This bracket closes the rear of a splash-exposed servo motor, 20,000 a year. With z rearward from the stator's end and y toward the leads, it centres a 79.8 mm stack, sealed by a 74 x 1 O-ring and clocked by a 1.5 x 8 spring pin at 114° on its rim, clears a 71 mm wiring board and pins up to z 8, and holds a sliding 6201 bearing at z 9.5 to 19.5 (92 N radial) with a 2 mm, 90 N spring washer behind. Four M4 tie bolts pass at (±23, ±36.5); the rear face, z 24.5, takes an encoder (24 mm pilot, M3 at x ±31.5) and a cover (M3 at ±30.5, ±20, each through a 6.2 mm spigot that enters 1.5 mm), a lead hood sits at y 39.4 (M3 at x ±18, z 16), encoder wires at x 5.4 stay apart from power cores at x -7.2, an M4 earth lug needs bare metal, and 10 mm screw heads on a 90 mm diagonal circle need free passage.

Bearing seat, wire duct and bosses in one piece call for a die casting at this volume. A380 is cast with 0.6 mm stock on the faces that are turned.

- Lips 2.5 mm high, bored 79.84, centre the stack; an O-ring groove 0.8 mm deep lies inside them.
- The bearing seat is 32.01 mm, so the outer ring slides. Its floor at z 21.5 leaves exactly the washer's 2 mm.
- The rear web is 3 mm thick, with five 2 mm ribs between the bearing boss and the outer wall.
- The encoder wires get a duct with 1.8 mm walls (1.35 mm where the power cores' window is milled beside it), open to its own window and to the rear, but not to the winding. The power cores' window opens into the winding room.
- Notches 6 mm deep sink the tie bolts' heads below the rear face, so the cover can lie flat.
- The corners follow a 39.9 mm radius, just inside the 40 mm that the mounting screws' heads leave.
- The earth boss is milled to bare metal.

The model, in build123d:

```python
"""Rear bracket."""

import functools
import math
from build123d import *

FRAME = 80
WAIST_R = 39.9  # the corners stay free for the heads of M6 mounting screws, 10 across
BLOCK_W, BLOCK_R = 53, 3.5  # above and below, round the tie bolts
EAR_H, EAR_FLAT, EAR_TIP = 53, 34, 34.5  # at the sides
EAR_BEVEL, EAR_BEVEL_L = 0.8, 14  # along their slanting edges, toward the stack
BLEND = 0.8
DRAFT, CORE_DRAFT = 1, 2
ROOT_R = 0.6  # where ribs and bosses meet a wall
STOCK = 0.6  # on cast faces that are machined
LEAD_IN = 0.5
STATOR_D = 2 * WAIST_R
LIP_H, LIP_GAP, LIP_LEAD = 2.5, 22, 0.3  # eight lips, two at each corner, centre the stack
REGISTER_D = STATOR_D + 0.04
ROOM_D, ROOM_DRAFT = 73.9, 1.2  # round the coil ends
ORING_BORE = 75.2
GROOVE_W = 1.3
GROOVE_DEEP = 0.8
PIN_D = 1.5
PIN_L = 8
PIN_R, PIN_ANGLE = STATOR_D / 2, 114  # squeezed between a lip and the bare edges of a notch, it clocks and earths the stack
TIE_X = 23
TIE_Y = 36.5
TIE_HOLE = 4.3
TIE_SPOTS = [(x, y) for y in (TIE_Y, -TIE_Y) for x in (TIE_X, -TIE_X)]
RIB_T = 2
SCREW_BOSS_D = 8.5
REAR_L = 24.5
HEAD_NOTCH_H, HEAD_NOTCH_R = 6, 3.8
REAR_WEB, REAR_BOSS_D, REAR_BOSS_AT, REAR_RIB_H = 3, 39, 8.5, 5
REAR_BEARING = (12, 18.4, 26.4, 32, 10)  # 6201
REAR_BEARING_AT, REAR_SEAT_D = 9.5, 32.01  # 32 H7: its outer ring slides
WAVE_H = 2
REAR_FLOOR = REAR_BEARING_AT + REAR_BEARING[4] + WAVE_H
ENCODER_PILOT_D = 24
BLIND_BOSS_H, M3_TAP = 11, 6.2
EARTH_SPOT = (-26.5, 3.5)
EARTH_AT = 14.5
EARTH_TAP = 6
DUCT_FROM, DUCT_TO, DUCT_W, DUCT_FLOOR, DUCT_WALL = 25.5, 35.8, 13.2, 12.4, 1.8  # it leads the encoder's pairs past the winding room, walled off from it
PAD_Y, PAD_FROM = 39.4, 7  # flat under the lead hood
WINDOW_AT, WINDOW_L, WINDOW_R, WINDOW_DEEP = 16, 6.6, 2.5, 7.5  # one into the duct, one into the winding room
COVER_SCREW_X = 30.5
COVER_SCREW_Y = 20
SPIGOT_HOLE = 6.5
SPIGOT_DEEP = 1.5
COVER_SPOTS = [(x, y) for y in (COVER_SCREW_Y, -COVER_SCREW_Y) for x in (COVER_SCREW_X, -COVER_SCREW_X)]
BASE_SCREW_R = 31.5
BASE_SPOTS = [(BASE_SCREW_R, 0), (-BASE_SCREW_R, 0)]
SIGNAL_ROOM = 12.6
POWER_ROOM = 9
HOOD_WALL = 1.8
HOOD_W = SIGNAL_ROOM + POWER_ROOM + 3 * HOOD_WALL
HOOD_SCREW_X = 18
HOOD_SCREW_Y = 0
HOOD_TAP = 4.4
SIGNAL_X, POWER_X = (HOOD_W - SIGNAL_ROOM) / 2 - HOOD_WALL, HOOD_WALL - (HOOD_W - POWER_ROOM) / 2
SIGNAL_D = 7
POWER_D = 5
WAYS = [(SIGNAL_X, SIGNAL_ROOM, SIGNAL_D), (POWER_X, POWER_ROOM, POWER_D)]
HOOD_SPOTS = [(HOOD_SCREW_X, HOOD_SCREW_Y), (-HOOD_SCREW_X, HOOD_SCREW_Y)]
HANGING = (Align.CENTER, Align.CENTER, Align.MAX)


def polar(radius, angle):
    return radius * math.cos(math.radians(angle)), radius * math.sin(math.radians(angle))


def slope(depth, angle):
    return depth * math.tan(math.radians(angle))


EAR_ANGLE = math.degrees(math.atan2(FRAME / 2 - EAR_TIP, (EAR_H - EAR_FLAT) / 2))
EAR_ANGLES = (EAR_ANGLE, 180 - EAR_ANGLE, 180 + EAR_ANGLE, -EAR_ANGLE)
PIN_SPOT = polar(PIN_R, PIN_ANGLE)


def outline(points, plane=Plane.XY):
    """A sketch through corners (u, v), or (u, v, radius) where the corner is rounded."""
    with BuildSketch(plane) as sketch:
        Polygon(*[p[:2] for p in points], align=None)
        for u, v, radius in (p for p in points if len(p) > 2):
            fillet(sketch.vertices().sort_by_distance((u, v, 0))[0], radius)
    return sketch.sketch


def half_section(points):
    """Corners (radius, z) of something round."""
    return outline(points, Plane.XZ)


def drafted(sketch, height, angle):
    """The sketch extruded, with its sides leaning in by the angle."""
    with BuildPart() as prism:
        extrude(sketch, amount=height)
        plane = Plane(sketch.faces()[0])
        draft(prism.faces().filter_by(lambda f: abs(f.normal_at().dot(plane.z_dir)) < 0.5), plane, math.copysign(1, height) * angle)
    return prism.part


def taper_pin(d, height, draft, down=False):
    """A cone that is d across at z = 0 and narrows by the draft, upward or downward."""
    with BuildPart() as pin:
        z = -height if down else height
        revolve(half_section([(0, 0), (d / 2, 0), (d / 2 - slope(height, draft), z), (0, z)]))
    return pin.part


def tapped_hole(d, core, deep, up=False):
    """A blind thread from z = 0, with the drilled hole and its point beyond it."""
    way, drilled = 1 if up else -1, deep + 2 * (d - core) + 0.2
    with BuildPart() as hole:
        revolve(half_section([(0, 0), (d / 2, 0), (d / 2, way * deep), (core / 2, way * deep), (core / 2, way * drilled), (0, way * (drilled + slope(core / 2, 20)))]))
    return hole.part


def body_outline(z=0):
    with BuildSketch(Plane.XY.offset(z)) as sketch:
        Circle(WAIST_R)
        RectangleRounded(BLOCK_W, FRAME, BLOCK_R)
        ear = [(FRAME / 2, -EAR_FLAT / 2), (FRAME / 2, EAR_FLAT / 2), (EAR_TIP, EAR_H / 2), (-EAR_TIP, EAR_H / 2)]
        Polygon(*ear, *[(-x, -y) for x, y in ear], align=None)
        Rectangle(FRAME, FRAME, mode=Mode.INTERSECT)
        fillet(sketch.vertices().filter_by(lambda v: abs(math.hypot(v.X, v.Y) - WAIST_R) < 0.01 and max(abs(v.X), abs(v.Y)) < EAR_TIP), BLEND)
        fillet(sketch.vertices().filter_by(lambda v: abs(abs(v.X) - EAR_TIP) < 0.01 or abs(abs(v.Y) - EAR_FLAT / 2) < 0.01), 2 * BLEND)
    return sketch.sketch


def between_lips(stock=0):
    """What is open between the corners' lips, from the stack's face (z = 0) outward."""
    with BuildPart() as room:
        with BuildSketch(Plane.XY.offset(stock)):
            Rectangle(2 * FRAME, LIP_GAP - 2 * stock)
            Rectangle(LIP_GAP - 2 * stock, 2 * FRAME)
        extrude(amount=2 * LIP_H, taper=-3 * CORE_DRAFT if stock else 0)
        if stock:
            with Locations((0, 0, stock)):
                add(taper_pin(REGISTER_D - 1.5 * stock, 2 * LIP_H, -2 * CORE_DRAFT))
    return room.part


def bevel_from(length):
    """How far from the axis the bevels begin, on the lips of a bracket that is so long up to the stack."""
    return polar(FRAME / 2, EAR_ANGLE)[0] + polar(EAR_FLAT / 2, EAR_ANGLE)[1] - slope(STOCK + length + LIP_H, DRAFT) - EAR_BEVEL


def ear_bevels(length):
    """What they take off the lips, from the stack's face (z = 0) outward."""
    r, over = bevel_from(length), 2 * EAR_BEVEL
    with BuildPart() as wedges:
        for angle in EAR_ANGLES:
            extrude(outline([(r, LIP_H), (r + over, LIP_H), (r + over, LIP_H - over)], Plane.XZ.rotated((0, 0, angle))), amount=EAR_BEVEL_L / 2, both=True)
    return wedges.part


def register(seat, way):
    """Turned contour of a bracket's lips and the seat of the stack, from outside in."""
    r, top = REGISTER_D / 2, seat + way * LIP_H
    return [(FRAME * 0.6, top), (r + LIP_LEAD, top), (r, top - way * LIP_LEAD), (r, seat), (ROOM_D / 2 - 1, seat)]


def ring_groove(seat, way):
    inner, floor = ORING_BORE / 2, seat - way * GROOVE_DEEP
    return half_section([(inner, seat), (inner, floor), (inner + GROOVE_W, floor), (inner + GROOVE_W, seat)])


REAR_SEAT = [(REAR_BOSS_D / 2 + 1, REAR_BOSS_AT), (REAR_SEAT_D / 2 + LEAD_IN, REAR_BOSS_AT), (REAR_SEAT_D / 2, REAR_BOSS_AT + LEAD_IN),
             (REAR_SEAT_D / 2, REAR_FLOOR), (ENCODER_PILOT_D / 2, REAR_FLOOR), (ENCODER_PILOT_D / 2, REAR_L + 1)]
REAR_FACE = [(ENCODER_PILOT_D / 2 - 1, REAR_L), (FRAME * 0.6, REAR_L)]


def turned_away(contour, z):
    """All that lies between a turned contour and the level z."""
    return half_section([*contour, (contour[-1][0], z), (contour[0][0], z)])


def bored_away(contour, z):
    """All that lies inside a bored contour, up to the level z."""
    return half_section([*contour, (0, contour[-1][1]), (0, z), (contour[0][0], z)])


def duct_outline(z, wall=0):
    with BuildSketch(Plane.XY.offset(z)) as sketch:
        with Locations((SIGNAL_X, DUCT_FROM - wall)):
            Rectangle(DUCT_W + 2 * wall, FRAME, align=(Align.CENTER, Align.MIN))
        Circle(DUCT_TO + wall, mode=Mode.INTERSECT)
        fillet(sketch.vertices().filter_by(lambda v: v.Y < DUCT_FROM + 1 or not wall), WINDOW_R + wall)
    return sketch.sketch


@functools.cache
def rear_casting():
    """The rear bracket as it leaves the die, which parts at the rear face."""
    face, web, room, boss = REAR_L + STOCK, REAR_L - REAR_WEB, ROOM_D / 2, REAR_BOSS_AT - STOCK
    with BuildPart() as casting:
        add(drafted(body_outline(face), -(REAR_L + LIP_H + 2 * STOCK), DRAFT))
        with Locations(Rot(180, 0, 0)):
            add(between_lips(STOCK), mode=Mode.SUBTRACT)
        # Room for the coil ends and the cores of the leads
        revolve(half_section([(0, -STOCK), (room, -STOCK), (room - slope(web, ROOM_DRAFT), web, BLEND), (REAR_BOSS_D / 2 + slope(web - boss, CORE_DRAFT), web, BLEND),
                              (REAR_BOSS_D / 2, boss), (0, boss)]), mode=Mode.SUBTRACT)
        with BuildSketch(Plane.XY.offset(web)):
            for angle in [*(math.degrees(math.atan2(y, x)) for x, y in COVER_SPOTS), 270]:
                with PolarLocations((room + REAR_BOSS_D / 2) / 2, 1, angle):
                    Rectangle(room - REAR_BOSS_D / 2 + 2, RIB_T + 2 * slope(REAR_RIB_H, CORE_DRAFT))  # ribs
        extrude(amount=-REAR_RIB_H, taper=CORE_DRAFT)
        fillet(casting.edges(Select.NEW), ROOT_R)
        with Locations((0, 0, REAR_L)), Locations(*COVER_SPOTS):
            add(taper_pin(SCREW_BOSS_D - 1, BLIND_BOSS_H, CORE_DRAFT, down=True))
        fillet(casting.edges(Select.NEW).filter_by(lambda e: e.center().Z < web + 0.01), ROOT_R)
        with BuildSketch(Plane.XY.offset(web)):
            with GridLocations(2 * BASE_SCREW_R + 3, 1, 2, 1):
                SlotOverall(SCREW_BOSS_D + 1.5, SCREW_BOSS_D - 1.5)  # for the encoder's screws
        extrude(amount=REAR_WEB + 1.5 - BLIND_BOSS_H, taper=CORE_DRAFT)
        with Locations((*EARTH_SPOT, REAR_L)):
            add(taper_pin(SCREW_BOSS_D + 0.5, REAR_L - EARTH_AT + STOCK, CORE_DRAFT, down=True))
        add(drafted(duct_outline(DUCT_FLOOR - DUCT_WALL, DUCT_WALL), web + 1 - DUCT_FLOOR + DUCT_WALL, -CORE_DRAFT))
        add(drafted(duct_outline(DUCT_FLOOR), face - DUCT_FLOOR, -CORE_DRAFT), mode=Mode.SUBTRACT)  # open to the encoder's room only
        fillet(casting.edges(Select.LAST).filter_by(lambda e: abs(e.center().Z - DUCT_FLOOR) < 0.01), ROOT_R)
        bore, pilot = REAR_SEAT_D / 2 - STOCK / 2, ENCODER_PILOT_D / 2 - STOCK / 2
        revolve(half_section([(0, boss), (bore, boss), (bore - 0.5, REAR_FLOOR - STOCK, ROOT_R), (pilot, REAR_FLOOR - STOCK), (pilot - 0.35, face), (0, face)]), mode=Mode.SUBTRACT)
    return casting.part


def windows(inset):
    with BuildSketch() as sketch:
        for x, room, _ in WAYS:
            with Locations((x, 0)):
                RectangleRounded(room - 2 * inset, WINDOW_L - 2 * inset, WINDOW_R - inset)
    return sketch.sketch


with BuildPart() as bracket:
    add(rear_casting())
    revolve(turned_away(REAR_FACE, 2 * REAR_L), mode=Mode.SUBTRACT)
    revolve(bored_away(REAR_SEAT, 0), mode=Mode.SUBTRACT)
    revolve(turned_away(register(0, -1), -REAR_L), mode=Mode.SUBTRACT)
    revolve(ring_groove(0, -1), mode=Mode.SUBTRACT)
    with Locations(Rot(180, 0, 0)):
        add(between_lips(), mode=Mode.SUBTRACT)
        add(ear_bevels(REAR_L), mode=Mode.SUBTRACT)
    with BuildSketch(Plane.XY.offset(REAR_L)):
        reach = 3 * HEAD_NOTCH_R
        with Locations(*[(x + math.copysign(reach / 2 - HEAD_NOTCH_R, x), y + math.copysign(reach / 2 - HEAD_NOTCH_R, y)) for x, y in TIE_SPOTS]):
            RectangleRounded(reach, reach, HEAD_NOTCH_R)  # for the tie bolts' heads
    extrude(amount=-HEAD_NOTCH_H, mode=Mode.SUBTRACT)
    with Locations((0, 0, REAR_L)):
        with Locations(*TIE_SPOTS):
            Hole(TIE_HOLE / 2)
        with Locations(*COVER_SPOTS):
            Cylinder(SPIGOT_HOLE / 2, SPIGOT_DEEP, align=HANGING, mode=Mode.SUBTRACT)
            add(tapped_hole(3, 2.5, SPIGOT_DEEP + M3_TAP), mode=Mode.SUBTRACT)
        with Locations(*BASE_SPOTS):
            add(tapped_hole(3, 2.5, M3_TAP), mode=Mode.SUBTRACT)
    with Locations((*EARTH_SPOT, EARTH_AT)):
        Cylinder(SCREW_BOSS_D / 2 + 0.75, 2 * STOCK, align=HANGING, mode=Mode.SUBTRACT)  # bare metal under the earth lug
        add(tapped_hole(4, 3.3, EARTH_TAP, up=True), mode=Mode.SUBTRACT)
    with Locations(PIN_SPOT):
        Cylinder(PIN_D / 2, PIN_L, mode=Mode.SUBTRACT)
    # Seat of the lead hood
    with Locations((0, PAD_Y, PAD_FROM)):
        Box(FRAME, 2, REAR_L, align=(Align.CENTER, Align.MIN, Align.MIN), mode=Mode.SUBTRACT)
    with Locations(Location((0, PAD_Y, WINDOW_AT), (-90, 0, 0))) as pad:
        with BuildSketch(*pad.locations):
            add(windows(0))
        extrude(amount=-WINDOW_DEEP, mode=Mode.SUBTRACT)
        with Locations(*HOOD_SPOTS):
            add(tapped_hole(3, 2.5, HOOD_TAP), mode=Mode.SUBTRACT)

result = bracket.part
```
